- **Purpose:** hangs one corner of an engraver's sliding table on its guide rod.
- **Bearing:** a ball bushing, 19 mm outside and 29 long, on a 10 mm rod.
- **Table:** its flat underside lies 20 mm above the rod's axis. A slot for M5 slot nuts crosses the rod at right angles, 10 mm in from the table's edge; the next is 20 mm further in. On the outer side, table and slots end 25 mm from the rod's axis.
- **Room:** at the end of travel the rod's support stands 3 mm beyond the table's edge. The next block on the rod begins 69 mm in from that edge. To the sides there are 35 mm from the rod's axis, and below it 20 mm.
- **Load:** 60 N downwards in the worst case, with heavy work on the table's corner.
- **Fit:** the bushing must not creep out or rattle.
- **Air:** dusty, indoors.
- **Yearly need:** 12,000.

60 N on a 19 x 29 mm bushing is about 0.1 MPa, so plastic will do, and at 12,000 a year a moulding is the cheap way to make it. ABS also bores cleanly, which matters here: the seat is cored with draft and then bored to 18.92 mm, for 0.08 of interference all along the bushing.

The block is 31 mm long and its outer end is flush with the table's edge, 3 mm short of the rod's support. The bushing goes in from that end and stops on a lip with a 17.5 mm opening, which the draft on the inner end leaves 1.5 to 1.8 mm thick.

A 50 mm wide flange meets the table. Two M5 screws, 38 mm apart, pass through it beside the bushing, with 4 mm of plastic under their heads. Both use the slot 10 mm from the edge, so the block can shift along it until the rod runs freely.

Bays cored from the table's side leave walls of 2 to 2.5 mm, and the table hides them. The bay between the screws is 24.5 mm wide, which leaves 2 mm between it and each screw head's recess. At 27.5 mm it would still keep 2.5 mm from the screws' holes, but only 0.6 mm from the recesses, over a height of 1 mm.

The part in CadQuery (millimetres):

```python
"""Bushing block. About its rod, from its outer end at z = 0; the table lies on +y."""

import math
import cadquery as cq

MODULE = 20
HALF = MODULE / 2
M5_HOLE = 5.5
M5_RECESS = 9.5
M5_SEAT = 4  # plastic left under a sunk head
LEAD_IN = 0.5
PRESS = 0.08  # interference of the bushing in its plastic seat
WALL = 2.5
THIN_WALL = 2.2
RIB = 2
CORE_R = 2
SLIM_CORE_R = 1.2
DRAFT = 1
Y_BUSH_D, Y_BUSH_LENGTH = 19, 29
BUSH_STOP_D = 17.5
TABLE_H = 20
BLOCK_L, BLOCK_FLANGE_W, BLOCK_FLANGE_T, BLOCK_R, BLOCK_NECK, BLOCK_HOLES = 31, 50, 7.5, 13, 28, 38


def lean(height, angle=DRAFT):
    """How far a drafted wall of this height leans."""
    return height * math.tan(math.radians(angle))


def cored(xs, zs):
    """The room of a core that reaches in from the table's side, between two values each of x and z, with its draft."""
    outline = cq.Sketch().rect(xs[1] - xs[0], zs[1] - zs[0]).vertices().fillet(CORE_R)
    return (
        cq.Workplane("XZ", origin=(sum(xs) / 2, TABLE_H, sum(zs) / 2))
        .placeSketch(outline)
        .extrude(TABLE_H, taper=DRAFT)
    )


def block_blank():
    """The bushing block's outside, with draft away from the table."""
    under = TABLE_H - BLOCK_FLANGE_T
    edge = BLOCK_FLANGE_W / 2
    foot = edge - lean(BLOCK_FLANGE_T)
    blank = (
        cq.Workplane("XY")
        .moveTo(-BLOCK_R, 0)
        .threePointArc((0, -BLOCK_R), (BLOCK_R, 0))
        .lineTo(BLOCK_NECK / 2, under)
        .lineTo(foot, under)
        .lineTo(edge, TABLE_H)
        .lineTo(-edge, TABLE_H)
        .lineTo(-foot, under)
        .lineTo(-BLOCK_NECK / 2, under)
        .close()
        .extrude(BLOCK_L)
    )
    end_draft = (
        cq.Workplane("YZ")
        .polyline([(TABLE_H, BLOCK_L), (-TABLE_H, BLOCK_L), (-TABLE_H, BLOCK_L - lean(2 * TABLE_H))])
        .close()
        .extrude(BLOCK_FLANGE_W, both=True)
    )
    return blank.cut(end_draft)


def block_cores():
    """Two bays beside a rib, from the table's side down to the flange's plate and the bushing's tube"""
    plate, side, boss = TABLE_H - BLOCK_FLANGE_T + WALL, BLOCK_FLANGE_W / 2 - THIN_WALL, M5_RECESS / 2 + RIB
    rib, neck = HALF + boss - RIB / 2, BLOCK_HOLES / 2 - boss  # both bays stay clear of the screw heads' recesses
    section = (
        cq.Workplane("XY")
        .polyline([
            (-BLOCK_FLANGE_W, plate),
            (WALL - BLOCK_NECK / 2, plate),
            (WALL - BLOCK_R, 0),
            (BLOCK_R - WALL, 0),
            (BLOCK_NECK / 2 - WALL, plate),
            (BLOCK_FLANGE_W, plate),
            (BLOCK_FLANGE_W, TABLE_H + HALF),
            (-BLOCK_FLANGE_W, TABLE_H + HALF),
        ])
        .close()
        .extrude(BLOCK_L)
        .cut(cq.Workplane("XY").circle(Y_BUSH_D / 2 + WALL).extrude(BLOCK_L))
        .edges("|Z")
        .filter(lambda e: abs(e.Center().x) < BLOCK_R)
        .fillet(SLIM_CORE_R)
    )
    near = cored((-neck, neck), (WALL, rib - RIB / 2))
    far = cored((-side, side), (rib + RIB / 2, BLOCK_L - WALL))
    return section.intersect(near.union(far))


def screw_hole():
    """A cored screw hole with the recess for its head, open away from the table."""
    under, seat = TABLE_H - BLOCK_FLANGE_T, TABLE_H - M5_SEAT
    return (
        cq.Workplane("XY", origin=(BLOCK_HOLES / 2, 0, HALF))
        .polyline([
            (0, under),
            (M5_RECESS / 2 + lean(BLOCK_FLANGE_T - M5_SEAT), under),
            (M5_RECESS / 2, seat),
            (M5_HOLE / 2 + lean(M5_SEAT), seat),
            (M5_HOLE / 2, TABLE_H),
            (0, TABLE_H),
        ])
        .close()
        .revolve(360, (0, 0, 0), (0, 1, 0))
    )


screw = screw_hole()
block = (
    block_blank()
    .cut(block_cores())
    .cut(screw)
    .cut(screw.mirror("YZ"))
    .faces("<Z")
    .workplane(origin=(0, 0, 0))
    .cboreHole(BUSH_STOP_D, Y_BUSH_D - PRESS, Y_BUSH_LENGTH)
)

# A chamfer on the mouth of the bushing's seat
result = (
    block.faces("<Z")
    .edges("%CIRCLE")
    .edges(cq.selectors.RadiusNthSelector(0))
    .chamfer(LEAD_IN)
)
```
